Beneath a floor robot, this guard keeps the 44 mm brush roller in its housing and must come off by hand. From the housing's drive face and the roller's axis, 21.2 mm above the floor, the housing's underside is 6.7 mm below the axis on a flange 2.3 mm thick, with windows 12.6 mm wide centred at 10 and 128 mm, from 25.5 to 29.5 mm ahead and 25.5 to 31.1 mm behind; 13 x 5 mm bearings sit at 3.9 and 160.1 mm, and a 28.2 mm gear turns from 1 to 5.5 mm outside the face. That gear presses the near bearing down with 4.3 N, 16 N at peak; 5 mm door strips come from the front, and one that touches the guard must lift the housing, a rubber strip 150 x 5 mm is fixed underneath behind the roller, and 2,000 are made a year. The robot's own floor, whose underside is 10 mm up, leaves an opening for the guard from 10.6 mm outside the face to 164.6 mm inside it and 27.6 mm ahead and behind, with notches 15 mm wide at the windows that reach 32.8 mm ahead and 41 mm behind.

I make a shallow ABS tray, 174 x 54 mm, moulded with its hooks and latches. Its underside is 7.8 mm above the floor, clear of the strips, and its front edge slopes so that a slightly higher strip can lift the housing. The gear hangs lower, to 7.1 mm, so a ramped skid at 5.1 mm passes under it.

The mouth is 150 x 39.2 mm, clear of the blades by 0.6 mm at its upper edge, with a land behind it for the rubber strip. Two saddles hold the bearings up. The gear's push goes to the near one, so a rib 3.2 mm wide crosses the tray there, toward the hook and latch 6 mm away.

Two hooks go in at the front and two latches snap in behind. Each latch is a folded spring: its leg, 1.15 mm thick at the root, moves 0.8 mm over about 9 mm, some 1.7% strain, and its end hangs down for a finger.

The part in build123d (millimetres):

```python
"""Brush guard. x runs from the housing's drive face into the housing, y backward from the roller's axis, z up from the floor that is swept.
With mop = True the program makes the guard of the robot's mop roller instead."""

from build123d import *

DRAFT = 0.6  # degrees, on the moulded walls, but for short ones such as the mouth's edge and the ends of the gear's well
WALL = 2.3  # of mouldings
SIDES = (1, -1)
FLOOR_Z = 10  # top of the tray's own floor
BEARING = (6, 13, 5)  # 686
SPAN = 164
VAULT_R = 23
ROLLER_Z = 21.2
MODULE_Z = 14.5
GUARD_X, GUARD_Y, GUARD_Z, MOUTH_Y = -10, 27, 7.8, 19.6
LATCH_W, HOOK_Y, LATCH_Y = 12, -29.3, 31  # a guard hooks in at the front and snaps in at the back
LATCH_XS, LATCH_POST = [(x, SPAN - 36) for x in (10, 36)], (0.35, 0)  # brush, mop: the latches' places, and what their posts gain from their legs
SADDLE_XS, SADDLE_W = (2.2, SPAN - 5.8), 3.2
GUTTER = 10
WRINGER_Y = 20.5
WASTE_SPIGOT = (111, 26.5)
SIEVE_Z = (12, 18)
ROLLER = (0, ROLLER_Z)
PLANES = {"x": Plane.YZ, "y": Plane.XZ, "z": Plane.XY}  # a sketch's u, v are y, z | x, z | x, y


def rect(u0, u1, v0, v1, r=0.0):
    with BuildSketch() as sketch:
        with Locations(((u0 + u1) / 2, (v0 + v1) / 2)):
            RectangleRounded(abs(u1 - u0), abs(v1 - v0), r) if r else Rectangle(abs(u1 - u0), abs(v1 - v0))
    return sketch.sketch


def around(at, width, height, r=0.0):
    return rect(at[0] - width / 2, at[0] + width / 2, at[1] - height / 2, at[1] + height / 2, r)


def discs(d, *places):
    with BuildSketch() as sketch:
        with Locations(*(places or [(0, 0)])):
            Circle(d / 2)
    return sketch.sketch


def outline(points, r=0.0):
    with BuildSketch() as sketch:
        Polygon(*points, align=None)
        if r:
            fillet(sketch.vertices(), r)
    return sketch.sketch


def extruded(sketch, a, b, axis="z", draft=0.0):
    """Solids of the sketch from a to b on the axis; with draft they are true at a and narrow toward b."""
    a, b = (-a, -b) if axis == "y" else (a, b)
    solids = [Solid.extrude(face.moved(Location((0, 0, a))), (0, 0, b - a)) for face in sketch.faces()]
    if draft:
        solids = [s.draft([f for f in s.faces() if abs(f.normal_at().Z) < 0.5], Plane((0, 0, a), z_dir=(0, 0, b - a)), draft) for s in solids]
    return [PLANES[axis].location * s for s in solids]


def plate(sketch, a, b, axis="z"):
    add(extruded(sketch, a, b, axis))


def cut(sketch, a, b, axis="z"):
    add(extruded(sketch, a, b, axis), mode=Mode.SUBTRACT)


def pad(sketch, root, tip, axis="z", draft=DRAFT):
    add(extruded(sketch, root, tip, axis, draft))


def pocket(sketch, mouth, floor, axis="z", draft=DRAFT):
    add(extruded(sketch, mouth, floor, axis, draft), mode=Mode.SUBTRACT)


def finger(section, x, width, parting):
    """A hook or latch of that (y, z) section, whose sides have draft both ways from the parting."""
    for way in SIDES:
        add(extruded(outline(section), x - width, x + width, "x")[0].intersect(extruded(around((x, 0), width, 400), parting, parting + 30 * way, draft=DRAFT)[0]))


def shifted(places, by):
    return [(u + by[0], v + by[1]) for u, v in places]


def gutter(more):
    return rect(10 - more, SPAN - 10 + more, WRINGER_Y + 1.5 - more, VAULT_R + GUTTER - 2 + more, 1 + more)


mop = False

rear, low, rim, over = GUTTER * mop, GUARD_Z, MODULE_Z, MODULE_Z + WALL + 0.1
back, catch, post = GUARD_Y + rear, LATCH_Y + rear, LATCH_POST[mop]
hook = [(-GUARD_Y + 1.6, rim - 2.2), (HOOK_Y, rim - 2.2), (HOOK_Y, over), (HOOK_Y - 1.5, over), (HOOK_Y - 1.5, over + 1), (HOOK_Y - 0.5, over + 1.8), (HOOK_Y + 1.6, over + 1.8),
        (HOOK_Y + 1.8, rim), (-GUARD_Y + 1.6, rim)]
latch = [(back - 1.3, rim - 2), (back - 1.1, 26), (back - 0.2, 27), (catch - 1, 27), (catch - 0.1, 26), (catch, over + 3), (catch + 0.9, over + 0.5), (catch + 0.9, over), (catch, over),
         (catch - 0.1, low), *shifted([(catch - 1.4, low), (catch - 1.6, 25.7), (back + 0.2, 25.7), (back + 0.05, rim - 2)], (post, 0))]
with BuildPart() as guard:
    tray = extruded(outline([(-GUARD_Y, rim), (-23, low), (back - 2, low), (back, rim)]), GUARD_X - 1, SPAN + 1, "x")[0]
    add(tray & extruded(rect(GUARD_X, SPAN, -60, 60), rim, 0, draft=DRAFT)[0])
    skid = extruded(outline([(-17, low + 1), (-6, low - 2.7), (6, low - 2.7), (17, low + 1)]), GUARD_X, 3, "x")[0]  # under the gear
    add(skid & extruded(rect(GUARD_X + 0.8, 1.9, -60, 60), rim, 0, draft=DRAFT)[0])
    hollow = extruded(outline([(2.4 - GUARD_Y, rim), (-22, FLOOR_Z), (back - 3.5, FLOOR_Z), (back - 2.2, rim)]), GUARD_X, SPAN, "x")[0]
    add(hollow & extruded(rect(GUARD_X + 1.9, SPAN - 1.9, -60, 60), rim, 0, draft=DRAFT)[0], mode=Mode.SUBTRACT)
    cut(outline([(-12, FLOOR_Z), (-4.5, low - 1.2), (4.5, low - 1.2), (12, FLOOR_Z)]), -7, 0, "x")
    cut(rect(7, SPAN - 7, -MOUTH_Y, MOUTH_Y, 2), low, FLOOR_Z)
    if not mop:  # the brush's gear presses its bearing down; this rib leads the force to the hook and the latch beside it
        add(tray & extruded(rect(SADDLE_XS[0], SADDLE_XS[0] + SADDLE_W, -60, 60), FLOOR_Z, rim, draft=DRAFT)[0])
    for x in SADDLE_XS:  # saddles that hold the bearings up
        pad(rect(x, x + SADDLE_W, -5.5, 5.5), FLOOR_Z, ROLLER_Z - 4)
        cut(discs(BEARING[1], ROLLER), x, x + SADDLE_W, "x")
    for x in LATCH_XS[mop]:
        for section in (hook, latch):
            finger(section, x, LATCH_W, rim)
    if mop:  # gutter; its front wall wrings the fleece, and a rib holds the filter off its floor
        pad(gutter(1.5), FLOOR_Z, ROLLER_Z)
        pocket(gutter(0), ROLLER_Z, FLOOR_Z)
        for x0, x1 in ((14, WASTE_SPIGOT[0] - 6), (WASTE_SPIGOT[0] + 6, SPAN - 14)):
            plate(rect(x0, x1, WASTE_SPIGOT[1] - 0.6, WASTE_SPIGOT[1] + 0.6), FLOOR_Z, SIEVE_Z[0])

result = guard.part
```
